Under the swivel head of a castor, this part stops the fork from tipping off. It stands still, riveted to the plate above it, while the fork's crown turns over it on loose balls.

Measure down from the plate's flat underside, which is 28 mm across. The rivet has a 12.2 mm shank and an 18 mm tail, and it must clamp our part to the plate metal to metal. Twenty-two 6 mm balls run on a 44 mm circle, centres at depth 4.5, with 0.05 mm play below them. The crown's hole is 36 mm across, with its lower edge at depth 2.5. Outside the balls the crown's underside lies at depth 3. The skirt's bore is 70 mm, and the wheel stays below depth 19.

At a sill the balls press down with 1.7 kN on one side. Greased, dusty surroundings; 100,000 a year.

The part is a shallow dished disc, pressed from 3 mm S355 strip, pierced, cased against dents from the balls, and zinc plated.

A flat centre, 23 mm across on top, seats on the plate. The riveting force goes straight through it and never reaches the balls. From there the wall falls steeply, at about 51 degrees, which takes it clear of the crown's 36 mm hole by more than 1 mm.

It then turns up into the track, a groove of 3.2 mm radius under 6 mm balls. The bottom of the groove lies at depth 7.55, which gives the 0.05 mm of play. The outer flank rises at about 31 degrees to a rim 54 mm across, so the balls are held from both sides and the rim still clears the crown by about 2 mm.

The track stays as pressed, without grinding. The lowest point is at depth 10.6, well above the wheel.

The model, in FreeCAD:

```python
"""Race cup. z points up from the castor's mounting face; the plate's flat underside, where depth is 0, lies at z = -11."""

from math import asin, atan2, cos, hypot, sin

import FreeCAD as App
import Part
from FreeCAD import Vector

HEIGHT = 155
PLATE_T = 3
DISH_Z = -8
BALL_D, BALL_PLAY, TRACK = 6, 0.05, 3.2
TRACK_SHIFT = TRACK - BALL_D / 2 - BALL_PLAY  # from a ball's centre to the centre of its wider track
LOWER_R = 22
LOWER_Z = -15.5
CUP_T, CUP_FLAT_R, CUP_D, CUP_BEND = 3, 11.5, 54, 6
CUP_Z = DISH_Z - PLATE_T  # riveted hard against the plate: the pressed heights leave the swivel its 0.2 of play
PIN_HOLE = 12.2
CUP_BENDS = [(0, CUP_Z, 0),
             (CUP_FLAT_R, CUP_Z - CUP_BEND, -CUP_BEND),
             (LOWER_R, LOWER_Z + TRACK_SHIFT, TRACK),
             (CUP_D, 0, 0)]


def on_circle(circle, slope):
    """The point of a bend's circle where the pressing has this slope."""
    x, z, radius = circle
    return Vector(x + sin(slope) * radius, 0, z - cos(slope) * radius)


def under(bends, depth=0):
    """The round body that fills a pressing from below, up to depth under its top face."""
    circles = [(r, z, radius + depth) for r, z, radius in bends]
    slopes = []
    for (xa, za, ra), (xb, zb, rb) in zip(circles, circles[1:]):
        slopes.append(atan2(zb - za, xb - xa) - asin((rb - ra) / hypot(xb - xa, zb - za)))

    first = on_circle(circles[0], slopes[0])
    end = on_circle(circles[1], slopes[0])
    edges = [Part.LineSegment(first, end).toShape()]
    for i in range(1, len(slopes)):
        middle = on_circle(circles[i], (slopes[i - 1] + slopes[i]) / 2)
        start = on_circle(circles[i], slopes[i])
        edges.append(Part.Arc(end, middle, start).toShape())
        end = on_circle(circles[i + 1], slopes[i])
        edges.append(Part.LineSegment(start, end).toShape())
    edges += Part.makePolygon([end, Vector(end.x, 0, -2 * HEIGHT), Vector(0, 0, -2 * HEIGHT), first]).Edges

    profile = Part.Face(Part.Wire(edges))
    return profile.revolve(Vector(0, 0, 0), Vector(0, 0, 1), 360)


bottom = Vector(0, 0, -HEIGHT / 2)
ring = Part.makeCylinder(CUP_D / 2, HEIGHT, bottom).cut(Part.makeCylinder(PIN_HOLE / 2, HEIGHT, bottom))
result = ring.common(under(CUP_BENDS)).cut(under(CUP_BENDS, CUP_T))
Part.show(result)
```
